This part is the left wall of a tracked carrier's tub and also carries the outer ends of three track wheels. Sizes in mm: x from the machine's middle, y back from the tub's front, z above ground.

- Tub: inner face x 296, length 700, top z 350.
- Wheels: 150 diameter, 32 wide, at x 385, z 102, y 80, 386 and 692. M8 axle bolts; axle shoulder at x 416. End axles adjust 44 inward, 10 outward.
- Track horns circle the end wheels within 30 of their centre plane, 47 to 75 from the axle.
- Gear unit: y 566, z 290; spigot 60; six M8 bolts at y ±60, z 0 and ±45 from it.
- Blade pin: 16, at y 46, z 325.
- Welded tabs, 24 long: inner rail (4 thick) x 352, y 286 and 486; gussets (4) x 330, y 232 and 540; tension lugs (6) z 102, y 180 and 592.
- Load: 606 N per axle end.
- Outdoors; 300 a year.

Wall, wheel support and their connection can be one piece, so I fold them from a single 4 mm S235 blank: wall down, shelf out at z 144 to 148, outer rail down to z 62. Laser cutting puts every hole and tab slot in the flat blank.

The wheels rise above the shelf, so it has windows 38 wide, which leave 3 on each side of a wheel. The horns need more width than that round the end wheels, so the shelf is cut back 50 at both ends between the rails. The outer rail keeps its full height there, beyond a 4 mm relief at the bend.

The middle axle has a 9 mm hole. The end axles have 9 mm slots, 54 between end centres, for the full 44 + 10 of adjustment. At 606 N a bolt bears on 8 x 4 mm at 19 MPa. The gear spigot gets a 60.5 hole and the blade pin 16.5.

The model, in CadQuery:

```python
"""Left side plate. Tub wall, shelf over the wheels and outer rail, folded from one blank."""

import cadquery as cq

TUB_W, TUB_L, TUB_TOP, TUB_BOTTOM = 600, 700, 350, 154
SIDE_T = 4
TUB_X = TUB_W / 2
TUB_IN = TUB_X - SIDE_T
TAB, TAB_PLAY = 24, 0.4  # tabs that locate the welded plates
CLEAR = {3: 3.2, 4: 4.5, 5: 5.5, 8: 9, 10: 11}  # clearance holes by thread
TRACK_X, RAIL_X = 385, 420
INNER_RAIL_X = 2 * TRACK_X - RAIL_X
AXLE_Z, MIDDLE_Y, WHEELBASE = 102, 386, 612
SHELF_TOP, SHELF_L, RAIL_BOTTOM, RAIL_L, RAIL_NOSE = 148, 620, 62, 696, 72
WINDOW_W, WINDOW_L, END_WINDOW_L = 38, 170, 122
HORN_ROOM = 50  # the shelf is cut back between the rails, for the guide horns at every setting of the idlers
SLOT_SLACK, SLOT_TAKE_UP = 44, 10
RAIL_TAB_Y = 100  # from the middle axle
GUSSET_Y = 154
GUSSET_TAB_X = 30
LUG_Y = 206
LUG_T = 6
TRACK_W = 150
DRIVE_Y, DRIVE_Z = 566, 290
PLATE_BOLTS = [(u, v) for u in (-60, 60) for v in (-45, 0, 45)]
SPIGOT_D = 60
PIVOT_Y = 46
PIVOT_Z = 325
PIVOT_HOLE = 16.5
SIDES = (1, -1)  # rear, front of the middle axle

RAIL_IN = RAIL_X - SIDE_T
SHELF_BOTTOM = SHELF_TOP - SIDE_T
BEND_IN, BEND_OUT = SIDE_T, 2 * SIDE_T  # bend radii

# folded section: tub wall, shelf, rail
plate = (
    cq.Workplane("XZ", origin=(0, MIDDLE_Y, 0))
    .moveTo(TUB_IN, TUB_TOP)
    .lineTo(TUB_IN, SHELF_BOTTOM + BEND_OUT)
    .tangentArcPoint((TUB_IN + BEND_OUT, SHELF_BOTTOM), relative=False)
    .lineTo(RAIL_IN - BEND_IN, SHELF_BOTTOM)
    .tangentArcPoint((RAIL_IN, SHELF_BOTTOM - BEND_IN), relative=False)
    .lineTo(RAIL_IN, RAIL_BOTTOM)
    .lineTo(RAIL_X, RAIL_BOTTOM)
    .lineTo(RAIL_X, SHELF_TOP - BEND_OUT)
    .tangentArcPoint((RAIL_X - BEND_OUT, SHELF_TOP), relative=False)
    .lineTo(TUB_X + BEND_IN, SHELF_TOP)
    .tangentArcPoint((TUB_X, SHELF_TOP + BEND_IN), relative=False)
    .lineTo(TUB_X, TUB_TOP)
    .close()
    .extrude(SHELF_L / 2, both=True)
)

horn_room = (
    cq.Workplane("XY", origin=(INNER_RAIL_X + SIDE_T, MIDDLE_Y, RAIL_BOTTOM + RAIL_NOSE))
    .rarray(1, SHELF_L, 1, 2)
    .box(TRACK_W, 2 * HORN_ROOM, RAIL_NOSE, centered=(False, True, False))
)
plate = plate.cut(horn_room)

wall = (
    cq.Workplane("YZ", origin=(TUB_IN, 0, TUB_BOTTOM))
    .rect(TUB_L, TUB_TOP - TUB_BOTTOM, centered=False)
    .extrude(SIDE_T)
)
rail = (
    cq.Workplane("YZ", origin=(RAIL_IN, MIDDLE_Y, RAIL_BOTTOM + RAIL_NOSE / 2))
    .slot2D(RAIL_L, RAIL_NOSE)
    .extrude(SIDE_T)
)
# the rail keeps its height beyond the bend's relief
rail_ends = (
    cq.Workplane("YZ", origin=(RAIL_IN, MIDDLE_Y, SHELF_TOP - RAIL_NOSE / 4))
    .rarray(SHELF_L - HORN_ROOM + SIDE_T, 1, 2, 1)
    .rect(HORN_ROOM - SIDE_T, RAIL_NOSE / 2)
    .extrude(SIDE_T)
    .edges("|X")
    .fillet(SIDE_T)
)
plate = plate.union(wall).union(rail).union(rail_ends)

wall_holes = (
    cq.Workplane("YZ", origin=(TUB_IN, 0, 0))
    .pushPoints([(PIVOT_Y, PIVOT_Z)])
    .circle(PIVOT_HOLE / 2)
    .pushPoints([(DRIVE_Y, DRIVE_Z)])
    .circle(SPIGOT_D / 2 + 0.25)
    .pushPoints([(DRIVE_Y + u, DRIVE_Z + v) for u, v in PLATE_BOLTS])
    .circle(CLEAR[8] / 2)
    .extrude(SIDE_T)
)
# the lugs' tabs, the middle axle's hole and the idlers' slots
rail_holes = (
    cq.Workplane("YZ", origin=(RAIL_IN, MIDDLE_Y, AXLE_Z))
    .pushPoints([(-LUG_Y, 0), (LUG_Y, 0)])
    .rect(LUG_T + TAB_PLAY, TAB + TAB_PLAY)
    .pushPoints([(0, 0)])
    .circle(CLEAR[8] / 2)
    .rarray(WHEELBASE - SLOT_SLACK + SLOT_TAKE_UP, 1, 2, 1)
    .slot2D(SLOT_SLACK + SLOT_TAKE_UP + CLEAR[8], CLEAR[8])
    .extrude(SIDE_T)
)
# windows over the wheels, and slots for the tabs of the inner rail and gussets
shelf_holes = (
    cq.Workplane("XY", origin=(0, MIDDLE_Y, SHELF_TOP))
    .pushPoints([(TRACK_X, 0)])
    .slot2D(WINDOW_L, WINDOW_W, 90)
    .pushPoints([(TRACK_X, s * SHELF_L / 2) for s in SIDES])
    .slot2D(2 * END_WINDOW_L, WINDOW_W, 90)
    .pushPoints([(INNER_RAIL_X + SIDE_T / 2, s * RAIL_TAB_Y) for s in SIDES])
    .rect(SIDE_T + TAB_PLAY, TAB + TAB_PLAY)
    .pushPoints([(TUB_X + GUSSET_TAB_X, s * GUSSET_Y) for s in SIDES])
    .rect(TAB + TAB_PLAY, SIDE_T + TAB_PLAY)
    .extrude(-SIDE_T)
)

result = plate.cut(wall_holes).cut(rail_holes).cut(shelf_holes)
```
